Through a slot in a pull tester's deck, this part joins the carriage below to the wire clamp above. In mm from the carriage's middle along the pull (x) and from the pull line (y), the carriage has a cross groove, 40 wide and 2 deep, with M5 clearance holes at (±6, −18) and (0, 12.5); the clamp's cover plate lies 21.8 above the groove's floor, with M4 clearance holes at (±15, −26/−15) and (±10, 10), 3 mm dowels at (±15, −32) and (±6, 6), and a 5 mm cam stop pin at (0, −50). Limit switch rollers ride its side at y = 18 near both ends of travel, the slot leaves x = ±23 and y = −57.5 to 19.5, a stall pulls with 1,500 N at 43 above the groove's floor, and the clamp forces its two dowel pairs apart with up to 3,800 N; 300 a year.

The clamp must stand square on the carriage, so the width that fits the groove and the dowel holes are milled in one set-up. 6061 is enough for the pull; it is anodised.

The body is 39.96 mm wide and sits in the groove, whose wall takes the pull: 1,500 / (71 × 1.7) = 12 MPa. The same pull tips it with 1,500 × 43 = 64.5 N·m. The most loaded of the three M5 bolts from below then sees 64,500 × 26 / (14² + 20² + 26²) = 1.3 kN.

The dowels stand 6 mm deep. Without friction under the clamp, each would press on its hole with 1,900 / (3 × 6) = 106 MPa on average and far more at the mouth, so this has to be tested. The stop pin gets an 11 mm deep hole, 3.5 mm from the end at y = −56.

Both corners on the switch side are cut back 3 mm at 45 degrees. The rollers climb these ramps and then run along the flat side, so an overrun presses the switches no further.

The part in CadQuery (millimetres):

```python
"""Riser."""

import cadquery as cq

PITCH = {2: 0.4, 3: 0.5, 4: 0.7, 5: 0.8, 6: 1, 8: 1.25}  # ISO metric coarse
CORE = {2: 1.6, 3: 2.5, 4: 3.3, 5: 4.2, 6: 5, 8: 6.8}  # tap drills
EDGE = 0.3  # broken edges
RUN = 0.04  # clearance in the carriage's groove, taken off the riser's width
TIGHT = 0.02  # holes that hold a dowel are reamed so much under
DECK_H = 60
AXIS_H = 22
CARRIAGE_H = 38
TAP_DEEP = {3: 8, 4: 13, 5: 12, 6: 14}  # blind threads
RISER_L, RISER_Y, RISER_GROOVE = 40, (-56, 18), 2  # it reaches from the cam's stop pin past the fixed jaw's heel
RISER_BOLTS = [(-6, -18), (6, -18), (0, 12.5)]
RAMP = 3  # the switches' rollers climb it and run on along the riser's side, so that an overrun loads only the buffers
COVER_GAP = 0.8  # over the deck; powder and welding may take 0.5 of it
RISER_FOOT = AXIS_H + CARRIAGE_H / 2 - RISER_GROOVE
RISER_H = DECK_H + COVER_GAP - RISER_FOOT
PIVOT_Y = -64
BODY_SCREWS = [(x, y) for x in (-15, 15) for y in (-26, -15)]
BODY_DOWELS, FIXED_DOWELS = [(-15, -32), (15, -32)], [(-6, 6), (6, 6)]  # they lead the clamping force through the riser
CLAMP_DOWEL = (3, 12)
DOWEL_SUNK = 6
FIXED_SCREWS = [(-10, 10), (10, 10)]
CAM_PIN, CAM_PIN_R, CAM_PIN_SUNK = (5, 16), 14, 10  # the pin in the riser that stops the cam at both ends
CAM_PIN_AT = (0, PIVOT_Y + CAM_PIN_R)


def mirrored(half):
    """The points of half an outline, and those of the other half after them."""
    return half + [(-x, y) for x, y in half[::-1]]


def turned(profile):
    """A hole's tool, from its half section (radius, z); its mouth is at z = 0."""
    return cq.Workplane("XZ").polyline(profile).close().revolve(360, (0, 0, 0), (0, 1, 0))


def tapped(m):
    """A blind thread, drilled three pitches deeper."""
    depth, core = TAP_DEEP[m], CORE[m]
    drilled = depth + 3 * PITCH[m]
    return turned([
        (0, 0),
        (m / 2, 0),
        (m / 2, -depth),
        (core / 2, -depth),
        (core / 2, -drilled),
        (0, -drilled - 0.3 * core),
    ])


def pilot_drill(d):
    return round(d - 0.2, 1)


def reamed(d, depth):
    """A blind dowel hole: the pilot drill goes 1 deeper than the reamer."""
    pilot = pilot_drill(d)
    return turned([
        (0, 0),
        (d / 2 + EDGE, 0),
        (d / 2, -EDGE),
        (d / 2, -depth),
        (pilot / 2, -depth),
        (pilot / 2, -depth - 1),
        (0, -depth - 1 - 0.3 * pilot),
    ])


def placed(tool, points, z=0):
    """The tool at each of the points."""
    return (
        cq.Workplane("XY", origin=(0, 0, z))
        .pushPoints(points)
        .eachpoint(lambda loc: tool.val().moved(loc), True)
    )


RISER_OUTLINE = mirrored([((RISER_L - RUN) / 2, RISER_Y[0]), ((RISER_L - RUN) / 2, RISER_Y[1] - RAMP), ((RISER_L - RUN) / 2 - RAMP, RISER_Y[1])])

riser = (
    cq.Workplane("XY")
    .polyline(RISER_OUTLINE)
    .close()
    .extrude(RISER_H)
    .faces("|Z")
    .edges()
    .chamfer(EDGE)
    .cut(placed(tapped(5).rotate((0, 0, 0), (1, 0, 0), 180), RISER_BOLTS))
    .cut(placed(tapped(4), BODY_SCREWS + FIXED_SCREWS, RISER_H))
    .cut(placed(reamed(CLAMP_DOWEL[0] - TIGHT, DOWEL_SUNK + 1), BODY_DOWELS + FIXED_DOWELS, RISER_H))
    .cut(placed(reamed(CAM_PIN[0] - TIGHT, CAM_PIN_SUNK + 1), [CAM_PIN_AT], RISER_H))
)

result = riser
```
